In a small vibratory drive this bar is the spine of the counter mass, and weight helps it. From its centre, with x along the feed, leaf springs 32 mm wide bear at x = ±40 mm, leaning 15° toward +x as they rise, under clamps 9 mm high with two M4 bolts 17 mm apart. Side plates stand 34 mm apart, with M4 screws at x = 0 and ±28. A magnet coil sits at z = 5, held by M3 screws from below at (5.4, ±12) and an M4 screw at (23.9, 7.5). The armature ends at z = 7, above x = −9.9, and is 5 mm thick; the magnetic steel directly under it should lie 6 mm away. A fixed M6 screw rises at (13.4, 0) and must stop the bar after 0.8 mm. An earth lug 8 mm wide passes at (−22.5, 4.5), and another is screwed on below at (−26.6, −4). The swing is ±0.16 mm at 135 Hz. 200 a year.

Steel is the cheap way to get weight, so this is a solid S235 bar, 34 mm wide and 10 mm thick. Its ends are sawn on the slant and then milled at 15°. That gives seats 10.4 mm high, enough to back the 9 mm clamps. The flanks are milled too, since the side plates take their alignment from them.

The bar's top lies only 2 mm under the armature. A groove across it, 12 mm wide and 4 mm deep, brings the distance to 6 mm without thinning the whole bar.

The limit hole is 7.6 mm: an M6 screw with 0.8 mm all round. The lug's hole is 10 mm, so an 8 mm palm passes with its wire. It leaves 1.6 mm to the groove. The M3 holes are plain, and the coil's clip and the lower lug get M4 threads. Zinc plating is enough inside the drive.

The model, in FreeCAD:

```python
"""Counterweight bar 100, drawn in its place in the drive: its centre, from which the brief measures, lies at x = 0.56, y = 0, z = 17."""

import FreeCAD as App
import Part
from FreeCAD import Vector
from math import cos, radians, sin, tan

TAP_DRILL = {3: 2.5, 4: 3.3, 5: 4.2, 6: 5, 8: 6.8}
CLEARANCE = {3: 3.4, 4: 4.5, 5: 5.5, 6: 6.6, 8: 9}
RUN_OUT = {3: 1.5, 4: 1.2, 5: 1.5, 6: 3}  # drilled beyond a blind thread, which itself runs two pitches or more past its screw's tip
LEAN = 15  # of the leaves, from upright
SLOPE, COS, SIN = tan(radians(LEAN)), cos(radians(LEAN)), sin(radians(LEAN))
LIMIT_X, LIMIT_PLAY = 14, 0.8  # a screw in the base stands free in a hole of the counter mass, and takes a push or knock
AIR_GAP = 0.8
MOUNT_FACE = 18  # where the magnet's foot bears
BRACKET_T = 8  # the armature bracket's thickness
FLUX_GROOVE = (12, 4)  # width and depth, across the counterweight bar under the armature
COIL_SCREW = (4, 10)  # holds the tail of the coil's mounting flange, and the lead's clip
EARTH_SCREW = (4, 10)
LUG_D = 4.2
COUNTER_BOND = (-26, -4)  # the screw under the counterweight bar
TOP_BOND = (4.5, 8.5)  # the screw on the armature bracket: its y, and how far it lies under the magnet's axis
BOND_HOLE = 10  # in the counterweight bar, for the top tier's lug and wire


class Drive:
    """A size of drive. Its origin is the middle of the base plate's top; its pieces are drawn in place."""
    base_t: float  # the counterweight bar is as thick
    limit_screw: tuple  # screws are (thread, length)
    top_w: float
    span: float  # between the spring seats
    lean_x: float  # middle of that span at z = 0
    bar_z: float
    side_pitch: float
    side_screw: tuple
    side_thread: float
    clip_at: tuple  # the coil's screw that holds the clip
    bolt_pitch: float
    pack_bolt: tuple
    bolt_thread: float
    armature_t: float
    axis_z: float  # of the magnet
    core: tuple  # E core: height, depth, stack
    coil_bolt: tuple  # two come up through the counterweight bar, and draw the coil's body down on it
    coil_bolt_at: tuple  # of one; the other is its mirror image
    foot: tuple  # the magnet's: thickness, width, height

    def middle(self, z):
        return self.lean_x + z * SLOPE

    def seat_x(self, end, z):
        return self.middle(z) + end * self.span / 2

    def slanted(self, z0, z1):
        """Side view of what reaches from seat to seat between two heights."""
        return [(self.seat_x(end, z), z) for end, z in ((-1, z0), (1, z0), (1, z1), (-1, z1))]

    pole_x = property(lambda d: MOUNT_FACE - d.foot[0] - d.core[1])
    bracket_x = property(lambda d: d.pole_x - AIR_GAP - d.armature_t)
    leg_x = property(lambda d: d.bracket_x - BRACKET_T)
    bar_top = property(lambda d: d.bar_z + d.base_t / 2)
    coil_holes = property(lambda d: [(d.coil_bolt_at[0], side * d.coil_bolt_at[1]) for side in (-1, 1)])
    groove_x = property(lambda d: d.bracket_x + d.armature_t / 2)
    grooved = property(lambda d: d.axis_z - d.core[0] / 2 - d.bar_top < FLUX_GROOVE[1])
    side_holes = property(lambda d: [(d.middle(d.bar_z) + k * d.side_pitch, d.bar_z) for k in (-1, 0, 1)])
    drop = property(lambda d: (d.leg_x - LUG_D / 2, TOP_BOND[0]))  # where the top tier's bonding wire passes
    limit_hole = property(lambda d: d.limit_screw[0] + 2 * LIMIT_PLAY)


SMALL = Drive()
SMALL.base_t = 10
SMALL.top_w = 34
SMALL.span = 80
SMALL.lean_x = -4
SMALL.bar_z = 17
SMALL.side_pitch = 28
SMALL.side_screw = (4, 10)
SMALL.side_thread = 6.5
SMALL.bolt_pitch = 17
SMALL.pack_bolt = (4, 12)
SMALL.bolt_thread = 8.5
SMALL.limit_screw = (6, 25)
SMALL.armature_t = 5  # armature
SMALL.axis_z = 39  # magnet
SMALL.core = (30, 20, 16)
SMALL.foot = (4, 31, 12)
SMALL.coil_bolt = (3, 14)  # its coil
SMALL.coil_bolt_at = (6, 12)
SMALL.clip_at = (24.5, 7.5)  # the lead's way


def pair(pitch):
    return (-pitch / 2, pitch / 2)


def blind_thread(shape, size, depth, point, out):
    """A tapped hole at a point of a face that looks toward out."""
    shape = shape.cut(Part.makeCylinder(size / 2, depth, point, -out))
    return shape.cut(Part.makeCylinder(TAP_DRILL[size] / 2, depth + RUN_OUT[size], point, -out))


def seat_holes(shape, d, z):
    """Two threads in each of a tier's spring seats."""
    for end in (-1, 1):
        for y in pair(d.bolt_pitch):
            shape = blind_thread(shape, d.pack_bolt[0], d.bolt_thread,
                                 Vector(d.seat_x(end, z), y, z), Vector(end * COS, 0, -end * SIN))
    return shape


d = SMALL

points = [Vector(x, -d.top_w / 2, z) for x, z in d.slanted(d.bar_z - d.base_t / 2, d.bar_z + d.base_t / 2)]
bar = Part.Face(Part.makePolygon(points + points[:1])).extrude(Vector(0, d.top_w, 0))
bar = seat_holes(bar, d, d.bar_z)
for side in (-1, 1):
    for x, z in d.side_holes:
        bar = blind_thread(bar, d.side_screw[0], d.side_thread,
                           Vector(x, side * d.top_w / 2, z), Vector(0, side, 0))

holes = [
    ((LIMIT_X, 0), d.limit_hole),
    (COUNTER_BOND, EARTH_SCREW[0]),
    (d.clip_at, COIL_SCREW[0]),
    *((at, CLEARANCE[d.coil_bolt[0]]) for at in d.coil_holes),
    (d.drop, BOND_HOLE),
]
for (x, y), diameter in holes:
    bar = bar.cut(Part.makeCylinder(diameter / 2, d.base_t + 2, Vector(x, y, d.bar_z - d.base_t / 2 - 1)))

if d.grooved:  # keeps the bar from leading the flux past the lower pole
    bar = bar.cut(Part.makeBox(FLUX_GROOVE[0], d.top_w, FLUX_GROOVE[1],
                               Vector(d.groove_x - FLUX_GROOVE[0] / 2, -d.top_w / 2, d.bar_top - FLUX_GROOVE[1])))

result = bar.removeSplitter()
Part.show(result)
```
